At the top of its travel a robot's lifting shaft runs its collar into a rubber ring, 36 mm outside, 22 inside and 12 thick. Your part is what that ring is glued under. It sits on two rods of 8 mm diameter, opposite each other on a 47 mm circle, and an M4 screw comes down into each.

An overrun at full speed pushes up on the ring with about 3.2 kN. The shaft's end stands 3 mm above the collar and goes into the ring's hole; the ring squeezes by about 4 mm. The part comes off whenever the collar is fitted or removed, so access is from above. It is carried on the moving forearm under a cover. We build 200 robots a year, with one each.

This is a short beam between two rods. Half the load, 1.6 kN, acts about 9.4 mm from the middle, so the bending there is 1.6 kN × 14.1 mm = 22.5 N m. On a section 38 wide and 6 thick that is about 99 MPa, which 5052-H32 plate takes without setting.

The middle is a 38 mm round, so the whole rubber ring is backed. From there it tapers to ears of 4.5 mm radius over the rods, where the bending fades out. It needs no centre hole: even with the ring squeezed, the shaft's end stays about 5 mm short of the plate.

The outline is laser cut. The two 4.5 mm holes leave only 2.25 mm of metal to the edge, so they are drilled.

CAD program (build123d, mm):

```python
"""Stop head."""

import math
from build123d import *

CLEAR = {3: 3.4, 4: 4.5, 5: 5.5, 6: 6.6, 10: 11}  # clearance holes
RODS = (47, 2, 128)
STOP_HEAD_R, STOP_EAR_R, STOP_HEAD_T = 19, 4.5, 6


def circle_of(holes, x=0):
    """Points of a bolt circle: diameter, count, first angle."""
    d, count, first = holes
    return [(x + d / 2 * math.cos(a), d / 2 * math.sin(a)) for a in (math.radians(first + 360 * k / count) for k in range(count))]


def under(points, z):
    """Places on a face that looks down."""
    return [Location((x, y, z), (180, 0, 0)) for x, y in points]


def turned(profile):
    """A solid about z from its half section, as (radius, z)."""
    with BuildPart(mode=Mode.PRIVATE) as part:
        with BuildSketch(Plane.XZ):
            with BuildLine():
                Polyline(*profile, close=True)
            make_face()
        revolve(axis=Axis.Z)
    return part.part


def cut(tool, places):
    with Locations(*places):
        add(tool, mode=Mode.SUBTRACT)


def hole(places, d, depth, lead=0.0):
    """Plain holes or seats, down from their places, with a lead-in."""
    mouth = [(d / 2 + lead, 0), (d / 2, -lead)] if lead else [(d / 2, 0)]
    cut(turned([(0, 0), *mouth, (d / 2, -depth), (0, -depth)]), places)


def link_plan(radii, length, z=0.0, less=0.0):
    """Two round ends, joined by their tangents."""
    a, b = radii[0] - less, radii[1] - less
    s = (a - b) / length
    c = math.sqrt(1 - s * s)
    with BuildSketch(Plane.XY.offset(z), mode=Mode.PRIVATE) as plan:
        with BuildLine():
            ThreePointArc((a * s, a * c), (-a, 0), (a * s, -a * c))
            Line((a * s, -a * c), (length + b * s, -b * c))
            ThreePointArc((length + b * s, -b * c), (length + b, 0), (length + b * s, b * c))
            Line((length + b * s, b * c), (a * s, a * c))
        make_face()
    return plan.sketch


def stop_head_plan():
    with BuildSketch(mode=Mode.PRIVATE) as plan:
        with PolarLocations(0, RODS[1], RODS[2]):
            add(link_plan((STOP_HEAD_R, STOP_EAR_R), RODS[0] / 2))
    return plan.sketch


with BuildPart() as head:
    extrude(stop_head_plan(), amount=STOP_HEAD_T)
    hole(under(circle_of(RODS), 0), CLEAR[4], STOP_HEAD_T)

result = head.part
```
